A rover's drill head hangs between two plates on the end of its boom, a 60 mm square steel tube, and 40 such plates are needed a year. From the head's 16 mm hinge pin, with x forward and y up, the tube's faces lie at y = 59.6 and 119.6 and its end at x = 74, a 12 mm dowel for the swing stop is pressed in at (−4.0, 41.8), a spare 12 mm pin goes at (0, 152), a 4 mm screw in the head must be reached at (0.8, −24), and 15.8 mm friction pads sweep the inner faces 24 mm from the hinge over −24° to +31°. The plates stand 60 mm apart, and 200 N sideways at the auger's point, 1.11 m below, loads them as a pair, in dust and rain.

The side load makes 222 N m about the boom. The pair takes it as an up-and-down couple, 65 mm between plate centres: 3.4 kN in each. In 5 mm plate that is 3,400 / (16 × 5) = 43 MPa at the hinge hole, comfortable for S235, which also welds to the tube.

The plate is widest, 76 mm, at the tube's lower face and covers the tube's full height, so it can be welded along both faces. Above, it narrows to 46 mm at the spare pin.

The bottom edge lies 35 mm below the hinge. The pads reach 32 mm, so they stay on steel, and the 30 mm lower corners still clear them at both ends of the swing. A 5 mm hole lets a key through to the screw.

Both sides use the same flat plate, laser-cut and tumbled. The pin holes are reamed in line after welding, so that pins and dowel run straight through.

CAD program (CadQuery, mm):

```python
"""Tip plate."""

import math
import cadquery as cq


def sin(degrees):
    return math.sin(math.radians(degrees))


def cos(degrees):
    return math.cos(math.radians(degrees))


def ring(radius, count, start=0):
    return [(radius * cos(start + k * 360 / count), radius * sin(start + k * 360 / count)) for k in range(count)]


LUG_T = 5
PIVOT_PIN = 16
EYE_PIN = 12
BOOM_POSE = -2
TIP_EAR = (0, 152)
SWING = (-24, 31)
STOP_R = 42
STOP_PIN = 12
STOP_AT = ring(STOP_R, 1, 90 - BOOM_POSE + sum(SWING) / 2)[0]
DAMPER_DROP = 24
DAMPER_KEY_HOLE = 5

points = [(33, -35, 30), (38, 60, 20), (34, 120, 20), (17, 170, 15), (-17, 170, 15), (-34, 120, 20), (-38, 60, 20), (-33, -35, 30)]
pins = [(PIVOT_PIN, (0, 0)), (EYE_PIN, TIP_EAR), (STOP_PIN, STOP_AT), (DAMPER_KEY_HOLE, ring(DAMPER_DROP, 1, -90 - BOOM_POSE)[0])]
t = LUG_T

plate = cq.Workplane("XY").polyline([p[:2] for p in points]).close().extrude(t)
for x, y, r in points:
    plate = plate.edges(cq.selectors.NearestToPointSelector((x, y, t / 2))).fillet(r)
for d, at in pins:
    plate = plate.faces(">Z").workplane(origin=(0, 0, 0)).pushPoints([at]).hole(d)

result = plate
```
